- Datum: the shoulder that meets the mate; + is toward the mate.
- Job: insulating body of a female solar connector, 1,500 V, flame-retardant, outdoors, IP67 mated.
- Mate: 19 mm body; nose 8.0 by 22.5, first 4.5 a 9.2 mm step with a 7.5 × 1.3 O-ring, entering a 9.75 mm mouth. Two latch arms, 4.4 wide, with barbs at +7.5 reaching 8.4 from the axis, pass openings 5.9 to 7.75 out. A fork presses them from the side.
- Socket: 5.8 mm, from −3.5 to +20.2, loaded from behind; a 4.0 mm pin enters it.
- Polycarbonate retainer: 10.4 mm flange, front at −29.8; sleeve 9.0.
- Cable seal: 11.4 mm crest at −33.2, on a 5.7 mm sheath.
- Clamp ring: 12.0 mm, front at −35.5, two lugs 2 wide.
- Nut: M16 × 1.5, seats at −38; two pawls, 16.4 across, −29 to −32.
- Load: 80 N pull. 200,000 a year.

The latch arms decide the material: they must bend 8.4 − 7.75 = 0.65 mm and spring back. At 1.25 mm thick at the root and 1.0 mm at the barb, 1.5tδ/L² over 7 mm gives about 2.5% strain, which polycarbonate takes briefly. V0 grade adds flame resistance, and it welds to the retainer.

The barbs are raked 12° to hold under pull, and their flanks are chamfered so that the fork rides up and presses them in. The tips are pointed to find the openings.

The O-ring groove, 7.9 mm across and 1.8 mm wide, gives 27% squeeze in the 9.75 mm mouth. It leaves a 0.9 mm wall, the thinnest round the socket. A 4.4 mm lip at the tip stops the socket and admits the pin.

It is injection moulded in two halves with a core from each end. Behind the shoulder come stepped seats for retainer, seal and clamp ring, then the thread and a row of teeth on 17 mm for the pawls.

CAD program (build123d, mm):

```python
"""Female housing. z = 0 behind the collar, +z toward the mate; the brief's datum, the shoulder, is at z = 24.5."""

from math import radians, tan
from build123d import *

DRAFT, ROOT_R = 1, 0.4
BODY_D, BODY_R, FLAT, CORE_D = 19, 0.5, 6, 11.2
COLLAR_D, COLLAR_L, CONE_L, RIM_CONE = 19.8, 3, 2.5, 1.6
POCKET_IN, POCKET_OUT, RAIL, CHANNEL_D = 3.4, 7, 1, 11.7
POCKET_WEB = 1.6
RATCHET_D, TEETH, TOOTH_ANGLE, TOOTH_H, NECK_D, NECK_L = 17, 4, 22, 0.7, 14.6, 3.8
RATCHET_ROWS = [(1.2, 3.2), (4.5, 6)]  # the pawls catch in the second row, under the nut's skirt
THREAD_D = 16
SPIGOT_L = 13.5
PILOT_D = 12.2
PILOT_L = 2.5
LUG_W = 2
SEAT_D, SEAT_L, ROOM_D, ROOM_END_D = 10.6, 4.5, 9.2, 8.2
CATCH_AT, PLAY, END_PLAY = 21, 0.1, 0.3
CLAMP_AT = PILOT_L - SPIGOT_L
SEAL_AT = CLAMP_AT + SEAT_L
MOUTH_D = 9.7
FEMALE_L, FEMALE_RIM = 24.5, (14.6, 2)
FEMALE_POCKETS = [(5.2, 11.7), (13.7, 21)]
NOSE_D, NOSE_L, STEP_D, STEP_L = 8, 22.5, 9.2, 4.5
ORING_AT = 2.6
GROOVE_D = 7.9
GROOVE_W = 1.8
ENTRY_D, LIP_D, LIP_L = 5.8, 4.4, 2  # lip
LATCH_IN, LATCH_T, LATCH_W, LATCH_L, BARB_AT, BARB = 6.7, 1, 4.4, 11, 7.5, 0.7
LATCH_ROOT = 0.6
LATCH_ROOT_T = 1.3
LATCH_TIP_W = 2.2
BARB_W = 3.2
BARB_RAKE = 12
CONTACT_D = 5.8
FLANGE_L = 1.2
TINE_L = 10
FLANGE_AT, TINE_AT = SEAL_AT + FLANGE_L, CATCH_AT - TINE_L
ROOM_MID_D = ROOM_D - (TINE_AT - FLANGE_AT) * tan(radians(DRAFT))


def slope(length, angle=DRAFT):
    return length * tan(radians(angle))


def turned(*profile):
    """A solid of revolution about z from (diameter, z) corners; a third number rounds the corner."""
    with BuildPart() as solid:
        with BuildSketch(Plane.XZ) as side:
            Polygon(*[(d / 2, z) for d, z, *_ in profile], align=None)
            for d, z, r in (corner for corner in profile if len(corner) == 3):
                fillet(side.vertices().sort_by_distance((d / 2, z))[0], r)
        revolve(axis=Axis.Z)
    return solid.part


def housing_body(length, pockets, rim_d, rim_l):
    """The flatted, pocketed body, collar, ratchet and gland thread."""
    last = pockets[0][1]
    with BuildPart() as coring:
        with BuildSketch(Plane.XZ.offset(FLAT)):
            for a, b in pockets:
                with Locations((0, (a + b) / 2)):
                    RectangleRounded(2 * POCKET_OUT, b - a, ROOT_R)
            with Locations((0, last)):
                Rectangle(2 * POCKET_IN, length, align=(Align.CENTER, Align.MIN), mode=Mode.SUBTRACT)
        extrude(amount=POCKET_WEB / 2 - FLAT, taper=DRAFT)
        Cylinder(CORE_D / 2, 2 * length, mode=Mode.SUBTRACT)
        mirror(about=Plane.XZ)
    with BuildPart() as channels:  # between the two rails of each flat
        with BuildSketch(Plane.XY.offset(last - 1)):
            Rectangle(2 * (POCKET_IN - RAIL), BODY_D)
            Circle(CHANNEL_D / 2, mode=Mode.SUBTRACT)
        extrude(amount=length)
    with BuildSketch() as ratchet:
        Circle(RATCHET_D / 2)
        crests = [Vector(0, RATCHET_D / 2).rotate(Axis.Z, TOOTH_ANGLE * (k - TEETH / 2)) for k in range(TEETH + 1)]
        for a, b in zip(crests, crests[1:]):
            with PolarLocations(0, 2):
                Polygon(a - (0, TOOTH_H), a + (0, TOOTH_H), b + (0, TOOTH_H), b, align=None, mode=Mode.SUBTRACT)
    with BuildPart() as body:
        with BuildSketch(Plane.XY.offset(1)):
            Circle(BODY_D / 2)
            Rectangle(COLLAR_D, 2 * FLAT, mode=Mode.INTERSECT)
        extrude(amount=length - 1)
        fillet(body.edges().filter_by(GeomType.CIRCLE).group_by(Axis.Z)[-1], BODY_R)
        add([coring.part, channels.part], mode=Mode.SUBTRACT)
        for near, far in RATCHET_ROWS:
            extrude(Pos(0, 0, -near) * ratchet.sketch, amount=near - far)
        add(turned((0, -SPIGOT_L), (NECK_D, -SPIGOT_L), (THREAD_D, 0.7 - SPIGOT_L), (THREAD_D, -NECK_L), (NECK_D, -NECK_L),
                   (NECK_D, 0, ROOT_R), (COLLAR_D - 0.6, 0.1), (COLLAR_D, 0.4), (COLLAR_D, COLLAR_L - 0.3), (MOUTH_D, COLLAR_L + CONE_L),
                   (MOUTH_D, length - rim_l - RIM_CONE), (rim_d, length - rim_l), (rim_d, length), (0, length)))
        with Locations((0, 0, -SPIGOT_L)):  # notches for the clamp ring's lugs
            Box(LUG_W + 2 * PLAY, COLLAR_D, 2 * PILOT_L, mode=Mode.SUBTRACT)
    return body.part


def rear_bore(stop, *front):
    """Seats of clamp ring, seal and retainer, the contact's guide up to its stop, then the housing's own steps."""
    return turned((0, -SPIGOT_L), (PILOT_D + slope(PILOT_L), -SPIGOT_L), (PILOT_D, CLAMP_AT), (SEAT_D + 0.5, CLAMP_AT), (SEAT_D + slope(SEAT_L), CLAMP_AT + 0.6),
                  (SEAT_D, FLANGE_AT), (ROOM_D, FLANGE_AT), (ROOM_MID_D, TINE_AT), (ROOM_END_D, CATCH_AT + END_PLAY, ROOT_R),
                  (CONTACT_D + 0.35, CATCH_AT + 1), (CONTACT_D + 2 * PLAY, stop), *front)


def female_bores():
    """The room of the rear core and that of the front core."""
    tip = FEMALE_L + NOSE_L
    lip = tip - LIP_L
    return rear_bore(lip, (0, lip)), turned((0, lip), (LIP_D, lip), (LIP_D, lip + 1), (ENTRY_D, tip), (0, tip))


out, groove = LATCH_IN + LATCH_T, ORING_AT - GROOVE_W / 2
with BuildPart() as arms:  # z = 0 at the shoulder; their feet lie inside the body
    with BuildSketch(Plane.XZ) as arm:
        Polygon((out - LATCH_ROOT_T, -1), (out, -1), (out, BARB_AT), (out + BARB, BARB_AT - slope(BARB, BARB_RAKE)), (out + BARB, BARB_AT + 0.5),
                (out - 0.2, LATCH_L), (out - 0.6, LATCH_L), (LATCH_IN, BARB_AT + 0.5), align=None)
        with Locations((out - LATCH_ROOT_T / 2, -PLAY)):
            Rectangle(LATCH_ROOT_T + 2 * LATCH_ROOT, 1, align=(Align.CENTER, Align.MAX))
        fillet([arm.vertices().sort_by_distance((x, -PLAY))[0] for x in (out - LATCH_ROOT_T, out)], LATCH_ROOT - 0.05)
    extrude(amount=LATCH_W / 2, both=True)
    with BuildSketch(Plane.YZ):  # pointed tips find the tunnels
        Polygon((LATCH_W / 2, BARB_AT + 1), (LATCH_W / 2, LATCH_L), (LATCH_TIP_W / 2, LATCH_L), align=None)
        mirror(about=Plane.YZ)
    extrude(amount=BODY_D, both=True, mode=Mode.SUBTRACT)
    with BuildSketch(Plane.XY.offset(BARB_AT)):  # the fork's prongs ride up these flanks and press the barb in
        Polygon((out + BARB / 2, LATCH_W / 2), (out + BARB, BARB_W / 2), (out + BARB, LATCH_W / 2), align=None)
        mirror(about=Plane.XZ)
    extrude(amount=LATCH_L - BARB_AT, both=True, mode=Mode.SUBTRACT)
    mirror(about=Plane.YZ)
with BuildPart() as housing:
    add(housing_body(FEMALE_L, FEMALE_POCKETS, *FEMALE_RIM))
    with Locations((0, 0, FEMALE_L)):
        add(turned((STEP_D, 0), (COLLAR_D, 0), (COLLAR_D, -slope(COLLAR_D - STEP_D) / 2)), mode=Mode.SUBTRACT)  # draft on the shoulder
        add(turned((0, 0), (STEP_D, 0), (STEP_D, groove), (GROOVE_D, groove), (GROOVE_D, groove + GROOVE_W), (STEP_D, groove + GROOVE_W),
                   (STEP_D, STEP_L), (NOSE_D, STEP_L, ROOT_R), (NOSE_D, NOSE_L - 0.4), (NOSE_D - 0.6, NOSE_L), (0, NOSE_L)))
        add(arms.part)
    add(female_bores(), mode=Mode.SUBTRACT)

result = housing.part
```
